A full 25 kg spool of welding wire runs on when the feeder stops, and loose turns spring off it. Its hub therefore needs a steady drag of about 2 N m. The acetal hub turns on a fixed steel spindle 15.85 mm in diameter and faces a steel shoulder 70 mm across; a spring presses the hub toward the shoulder with 150 N, and can be tightened to 250 N. Design the friction part between hub and shoulder. It works dry, turns slowly, and may take up to 3 mm along the spindle. Twelve a year.

The drag has to come from one plain ring between two flat faces. Cork grips well when dry and makes good small errors of flatness. I take a friction coefficient of 0.5, which is to be tested against the acetal.

The ring uses the whole shoulder, 70 mm outside, because a larger mean radius gives more drag from the same spring. The bore is 16.5 mm, so it sits loosely on the spindle and stays centred. The mean friction radius is 24 mm, and 150 N × 0.5 × 0.024 m gives 1.8 N m. Tightening the spring a little brings it to 2 N m, and at 250 N a coefficient of only 0.33 would still do.

Pressure is 150 N on 3,600 mm², about 0.04 MPa, which is light for cork. The ring is cut by laser from 2 mm sheet, so no punch is needed.

The model, in build123d:

```python
"""Brake washer."""

from build123d import *

SPINDLE_BASE, SPINDLE, BRAKE_T = (70, 30), 16, 2  # the brake holds 2 N m: a full spool runs on by 25 mm of wire
Z = Vector(0, 0, 1)
UP = (Align.CENTER, Align.CENTER, Align.MIN)


def at(origin, z=Z, x=None):
    return Location(Plane(origin, x_dir=x, z_dir=z))


def barrel(origin, way, d, length, mode=Mode.ADD):
    with Locations(at(origin, way)):
        Cylinder(d / 2, length, align=UP, mode=mode)


def disc(d, z0, z1, mode=Mode.ADD):
    barrel((0, 0, z0), Z, d, z1 - z0, mode)


with BuildPart() as part:
    disc(SPINDLE_BASE[0], 0, BRAKE_T)
    disc(SPINDLE + 0.5, 0, BRAKE_T, Mode.SUBTRACT)

result = part.part
```
